This gear drives the output wheel of a small servo, so it has the most heavily loaded pinion in the train.

- Datum: the end face of the gear below it on the same fixed 1 mm steel pin. It stands there and turns freely.
- Input: nylon pinion at 5.9 mm centres, 9 teeth, module 0.3, 25°, shift +0.55, height 0 to 2.2. Ratio 3.33:1.
- Output: nylon wheel at 5.9 mm centres, 21 teeth, module 0.4, 25°, shift +0.06, height 2.3 to 5.5. Ratio 2.63:1.
- A wheel on the neighbouring axis has its top face at height 0 and reaches under this gear, to 0.98 mm from the pin's axis.
- The roof is at 5.75, and the stack needs 0.15 mm of end play.
- Stall 76 mN m, steady a third of that; 220 rpm.
- 200,000 a year, greased, no reamed bores.

The last mesh decides this part. At stall its pinion pushes with 76 / 1.63 = 47 N. With 8 teeth of module 0.4 on a 3.2 mm face, I estimate 84 MPa at the root, and about 113 with the notch, against 135 for filled PBT. That is thin, so stalls must be tested. PBT-GF30 also differs from the nylon on both sides.

Wheel, pinion and bore are injection moulded in one shot. The 30-tooth wheel is 1.9 mm thick. A hub 1.8 mm across and 0.2 mm high lifts it clear of the wheel that reaches underneath. The pinion is 3.5 mm long and ends at height 5.6, which leaves the end play under the roof.

The bore is 1.03 mm, with its lead-in at the hub's end. About 0.7 mm of plastic surrounds it under the pinion's roots. Three gate scars are sunk in dimples in the wheel's underside.

CAD program (FreeCAD, mm):

```python
"""Third gear. Its hub stands on the first gear's pinion. Origin on the wheel's underside, which is at height 0.2 in the brief."""

import FreeCAD as App
import Part
from FreeCAD import Vector
from math import acos, atan, cos, hypot, pi, radians, sin, tan


class Gear:
    def __init__(self, teeth, module, pressure_angle, shift, addendum):
        self.teeth = teeth
        self.module = module
        self.pressure_angle = pressure_angle
        self.shift = shift
        self.addendum = addendum


LEAD_IN = 0.15
WELL_DEPTH = 0.7
THIRD_WHEEL = Gear(30, 0.3, 25, -0.38, 1.05)
THIRD_PINION = Gear(8, 0.4, 25, 0.2, 0.95)
BACKLASH, FLANK_DEPTH = 0.04, 0.75  # of each mesh; and how many modules a wheel's flank runs on under its shifted pitch circle
FIRST_FACE = 0.8
SECOND_FACE = 0.9
THIRD_FACE = 1.9
OUTPUT_FACE = 3.2
FACE_GAP = 0.2
END_PLAY = 0.15
RUNNING_PLAY = 0.03
THRUST_H = 0.1
HUB_D = 1.8
GATES, GATE_CIRCLE_D, DIMPLE_D, DIMPLE_DEPTH = 3, 5.4, 1.2, 0.4
PIN_D = 1
FIRST_Z = THRUST_H - WELL_DEPTH  # these heights count from the case's face that the first gear's well is sunk into, 1.3 below the brief's datum
SECOND_Z = FIRST_Z + FIRST_FACE + FACE_GAP
THIRD_Z = SECOND_Z + SECOND_FACE + FACE_GAP
OUTPUT_Z = THIRD_Z + THIRD_FACE + FACE_GAP
CEILING_Z = OUTPUT_Z + OUTPUT_FACE + THRUST_H + END_PLAY
PIN_BORE = PIN_D + RUNNING_PLAY


def polar(radius, angle):
    return Vector(radius * cos(angle), radius * sin(angle), 0)


def tip_radius(gear):
    return gear.module * (gear.teeth / 2 + gear.shift + gear.addendum)


def spline(points):
    curve = Part.BSplineCurve()
    curve.interpolate(points)
    return curve.toShape()


def gear_outline(gear):
    """Involute teeth, one on +x, with a full radius in each root. A pinion's flanks run down to its base circle."""
    teeth, module, alpha = gear.teeth, gear.module, radians(gear.pressure_angle)
    base, tip, pitch = module * teeth / 2 * cos(alpha), tip_radius(gear), 2 * pi / teeth
    foot = base if teeth < 17 else module * (teeth / 2 + gear.shift - FLANK_DEPTH)
    half_at_base = (pi / 2 + 2 * gear.shift * tan(alpha) - BACKLASH / 2 / module) / teeth + tan(alpha) - alpha
    low, high = tan(acos(base / foot)), tan(acos(base / tip))
    rolls = [low + (high - low) * k / 5 for k in range(6)]
    flank = [(base * hypot(1, roll), half_at_base - roll + atan(roll)) for roll in rolls]
    normal = pitch / 2 - half_at_base + low  # from the middle of the gap to where the foot's normal meets the base circle
    root = base * (1 / cos(normal) - tan(normal) + low)
    edges = []
    for k in range(teeth):
        rising = [polar(radius, k * pitch - half) for radius, half in flank]
        falling = [polar(radius, k * pitch + half) for radius, half in reversed(flank)]
        next_foot = polar(foot, (k + 1) * pitch - flank[0][1])
        edges += [
            spline(rising),
            Part.Arc(rising[-1], polar(tip, k * pitch), falling[0]).toShape(),
            spline(falling),
            Part.Arc(falling[-1], polar(root, (k + 0.5) * pitch), next_foot).toShape(),
        ]
    return Part.Face(Part.Wire(edges))


wheel = THIRD_WHEEL
face = THIRD_FACE
pinion = THIRD_PINION
height = CEILING_Z - THIRD_Z - END_PLAY
bore = PIN_BORE
mouth = Vector(0, 0, -FACE_GAP)
hub = FACE_GAP

gear = gear_outline(wheel).rotated(Vector(0, 0, 0), Vector(0, 0, 1), 180 / wheel.teeth).extrude(Vector(0, 0, face))
gear = gear.fuse(gear_outline(pinion).translated(Vector(0, 0, face)).extrude(Vector(0, 0, height - face)))
gear = gear.fuse(Part.makeCylinder(HUB_D / 2, hub, mouth)).removeSplitter()

sink = (bore - RUNNING_PLAY) / 2 + LEAD_IN
gear = gear.cut(Part.makeCylinder(bore / 2, height + hub, mouth))
gear = gear.cut(Part.makeCone(sink, 0, sink, mouth))

# The gate scars lie in dimples, where they can't rub
for k in range(GATES):
    gear = gear.cut(Part.makeCylinder(DIMPLE_D / 2, DIMPLE_DEPTH, polar(GATE_CIRCLE_D / 2, 2 * pi * k / GATES)))

result = gear
Part.show(result)
```
